A freeze dryer's drain valve is worked by hand, often with wet fingers. We need its moving part, from the grip to the rubber that shuts the seat.

Measure outward from the seat, a flat face round a 5 mm bore. A smooth chamber of 8.5 mm runs from 0 to 14.5 mm; a 5 mm outlet opens into its side between 1.5 and 6.5 mm. An M10 x 1 thread with a 9 mm core follows from 17 to 27 mm, where the housing ends.

The rubber is an EPDM disc 7 mm across and 2 mm thick, to be squeezed by 20% and no more, however hard the user turns. An O-ring of 6 x 1.5 mm must keep water off the greased thread, shut or open. Open means 5 mm of travel.

Closing may take 1 N m. Shut, the valve holds a vacuum of 10 Pa against the atmosphere. Yearly number: 300.

The user's turn has to become a limited squeeze on the rubber disc. The stem is turned from 304 bar in one piece with its knob. That wastes some bar, but no joint can work loose.

The disc is pressed into a cup 6.8 mm wide and 1.6 mm deep, so 0.4 mm stands out. When that is squeezed flat, the cup's rim lands on the seat and stops the stem: 0.4/2 = 20%. The knob is then still 1 mm clear of the housing, so it never stops the stem first.

The O-ring's groove is 6 mm across and centred 9 mm from the seat. Fully open it is at 14 mm, still in the smooth chamber. The 8.4 mm shaft has 0.05 mm of play a side there.

The thread is 8 mm long, and 4 mm of it still holds after five turns. With a 46 mm knob, 1 N m takes 1,000/23 = 43 N at the rim. On a smooth rim, wet steel gives a friction of only about 0.2, so thumb and fingers would each have to press with 43/0.2/2 = 108 N. That is more than many hands can pinch, so the rim has a straight knurl of 1.6 mm pitch, cut 0.7 mm deep. Its teeth have 45° flanks: if only half of the press lands on them, they hold like a friction of 0.5, however wet the skin. Then 43/0.5/2 = 43 N is enough.

The model, in OpenSCAD:

```openscad
// Valve stem. z runs outward; the seat is at z = SEAT_Z, not at 0.

$fn = 96;

KNOB_D = 46;
KNOB_T = 6;
KNURL_PITCH = 1.6;
KNURL_DEPTH = 0.7;  // less than the rim's chamfers, in which the grooves run out
HUB_L = 11;
NECK_L = 27;
SEAT_Z = 11;
CHAMBER_D = 8.5;
STEM_THREAD = [10, 1];
STEM_TAP = 10;
KNOB_GAP = 1;
STEM_CUP = [6.8, 1.6];
GLAND_Z = 20;
GLAND_BORE = 6;
GLAND_W = 2;

HUB_END = NECK_L + HUB_L;
KNOB_Z = HUB_END + KNOB_GAP;
STEM_R = CHAMBER_D / 2 - 0.05;
STEM_KNOB = [
    [KNOB_D / 2 - 1, KNOB_Z + KNOB_T],
    [KNOB_D / 2, KNOB_Z + KNOB_T - 1],
    [KNOB_D / 2, KNOB_Z + 1],
    [KNOB_D / 2 - 1, KNOB_Z]
];

low = HUB_END - STEM_TAP + 1;
high = KNOB_Z - 2;
thread = STEM_THREAD[0] / 2;
near = GLAND_Z - GLAND_W / 2;
far = GLAND_Z + GLAND_W / 2;
groove = GLAND_BORE / 2;
cup = STEM_CUP[0] / 2;
floor_z = SEAT_Z + STEM_CUP[1];

// A round piece from its [r, z] outline.
module turned(profile) {
    rotate_extrude()
        polygon(profile);
}

// Cuts a straight knurl, for wet fingers, into the knob's rim.
module knurled() {
    teeth = round(PI * KNOB_D / KNURL_PITCH);
    difference() {
        children();
        translate([0, 0, KNOB_Z])
            linear_extrude(height = KNOB_T)
                for (i = [0 : teeth - 1])
                    rotate(360 * i / teeth)
                        translate([KNOB_D / 2, 0])
                            rotate(45)
                                square(KNURL_DEPTH * sqrt(2), center = true);
    }
}

knurled() turned(concat(
    [[0, KNOB_Z + KNOB_T]],
    STEM_KNOB,
    [
        [STEM_R, KNOB_Z],
        [STEM_R, high],
        [thread, high],
        [thread, low + 0.8],
        [STEM_R, low],
        [STEM_R, far],
        [groove, far],
        [groove, near],
        [STEM_R, near],
        [STEM_R, SEAT_Z],
        [cup, SEAT_Z],
        [cup, floor_z],
        [0, floor_z]
    ]
));
```
